Design the cross member at the front of a robot's folding prop frame.

- Datum: the bar's own axis, y measured from the vehicle's centre plane.
- Behind it, two arms 20 mm high and 21 mm wide end square against it at y = ±82. Each takes one M6 screw along its axis, put in from the front.
- On its front face hang two tines 38 mm wide at y = ±51, and a stay 16 mm wide at y = 0. Each has one M6 bolt, level with the axis, and must come off by hand.
- A flat plate on top ties each corner, with an M5 screw at y = ±93.
- Load: 79 N upward on each tine, 230 mm ahead of the axis.
- The vehicle is 450 mm wide; stay inside that.
- Outdoors, wet and muddy.
- 150 a year.

Each tine twists the bar with 79 N x 230 mm = 18.2 N m over the short distance to its arm. A 20 mm square matches the arms' height and gives every joint a flat face.

I draw a 6063-T6 extrusion with a groove 5 mm wide and 3 mm deep along each face. That is not a stock section: grooved 20 mm profiles are sold with undercut T-slots round a thinner core, which the sum below doesn't cover. No joint uses the grooves, so they must go before the bar is made, and it is sawn from plain 20 mm square bar, which is stock and stronger. Counting only the 14 mm core inside the grooves, the twist makes 18,200 / (0.208 x 14³) = 32 MPa. At the edges of the cross holes a twist's stress rises about fourfold, here to 128 MPa, which stays below the alloy's yield of about 170 MPa. Sawing and drilling are then most of the work.

Five 6.6 mm holes run from front to back: one for the stay, two for the tines and two for the arms. They pass straight through, so the tines and the stay can have nuts behind the bar. Two vertical M5 threads at y = ±93 take the corner screws. The bar is 440 mm long, inside the vehicle's width.

The model, in OpenSCAD:

```openscad
// Crossbar.

$fn = 96;

SKI_Y = 92.5;
ARM_W = 21;
BAR = 20;
BAR_L = 440;
BAR_GROOVE = [5, 3];
ARM_Y = SKI_Y - ARM_W / 2;
TINE_Y = 51;
CLEARANCE = 6.6; // M6
CORNER_HOLES = [[0, 11], [32, 0]];
eps = 0.1;

// A square with a groove along each face, as (x, z).
module bar_section() {
    half = BAR / 2;
    wide = BAR_GROOVE[0];
    deep = BAR_GROOVE[1];
    side = [
        [half, -half + 1],
        [half, -wide / 2],
        [half - deep, -wide / 2 + 0.5],
        [half - deep, wide / 2 - 0.5],
        [half, wide / 2],
        [half, half - 1]
    ];
    polygon([
        for (a = [0, 90, 180, 270], q = side)
            [q[0] * cos(a) - q[1] * sin(a), q[0] * sin(a) + q[1] * cos(a)]
    ]);
}

difference() {
    rotate([90, 0, 0])
        linear_extrude(height = BAR_L, center = true)
            bar_section();

    for (y = [0, -TINE_Y, TINE_Y, -ARM_Y, ARM_Y])
        translate([0, y, 0])
            rotate([0, 90, 0])
                cylinder(d = CLEARANCE, h = BAR + 2 * eps, center = true);

    for (side = [-1, 1])
        translate([0, side * (ARM_Y + CORNER_HOLES[0][1]), 0])
            cylinder(d = 5, h = BAR + 2 * eps, center = true);
}
```
